A vacuum pump is roughed and purged through one tube tee on its base plate. This part connects the tee to the base and can be taken off again.

- Datum: the base's flat outer face, with a 15.85 mm hole on the part's axis.
- An O-ring lies in the base, in a groove from 21.6 to 27.2 mm across. The part must cover it with a flat face.
- The base has four M4 threads on a 25.4 mm square, with 9 mm of full thread. Socket screws 12 mm long are stocked; their heads are 7 mm across.
- The tee's run is 19.05 mm tube with a 15.85 mm bore. It ends 19 mm from the datum, to be welded there.
- A 6.35 mm purge tube passes through the middle, and roughing gas flows round it.
- Vacuum to 10⁻⁹ mbar; when purged, 0.3 bar gauge and 65 °C.
- 600 a year.

A plain disc welded straight to the tee would put the weld's heat right behind the sealing face. So I turn disc and neck in one piece from 304L bar. The neck has the tee's own 19.05 mm outside and 15.85 mm bore, which makes the joint a butt weld of two equal 1.6 mm walls, 14 mm behind the disc. The bore runs through without a step.

The screws set the disc's diameter. Their centres lie 18 mm from the axis and their heads reach 21.5 mm. At 44 mm across, with 0.5 mm chamfers, the disc just supports the whole head. The 4.5 mm holes stay 2.1 mm outside the O-ring groove.

The disc is 5 mm thick, so a 12 mm screw has 7 mm in the base and doesn't reach the end of its thread. Pressure asks little of it: 0.03 MPa × 581 mm² = 17 N, shared by four screws.

CAD program (FreeCAD, mm):

```python
"""Tee flange."""

import FreeCAD as App
import Part
from FreeCAD import Vector

CLEAR = {3: 3.4, 4: 4.5, 5: 5.5, 6: 6.6}  # clearance holes by screw size
BREAK = 0.5  # edge chamfer
BASE_X = 351
PIPE_D = 19.05
PIPE_BORE = 15.85
TEE_X = 389
TEE_ARM = 19
TEE_FLANGE_D, TEE_FLANGE_T, TEE_SCREWS = 44, 5, 25.4


def disc(d, z0, z1, x=0, y=0):
    return Part.makeCylinder(d / 2, z1 - z0, Vector(x, y, z0))


flange = disc(TEE_FLANGE_D, 0, TEE_FLANGE_T)
rims = [e for e in flange.Edges if isinstance(e.Curve, Part.Circle)]
flange = flange.makeChamfer(BREAK, rims)
pipe = disc(PIPE_D, 0, TEE_X - TEE_ARM - BASE_X)
body = flange.fuse(pipe).removeSplitter()

bores = [disc(PIPE_BORE, 0, TEE_X - BASE_X)]
for x in (-TEE_SCREWS / 2, TEE_SCREWS / 2):
    for y in (-TEE_SCREWS / 2, TEE_SCREWS / 2):
        bores.append(disc(CLEAR[4], 0, TEE_FLANGE_T, x, y))

result = body.cut(bores).removeSplitter()
Part.show(result)
```
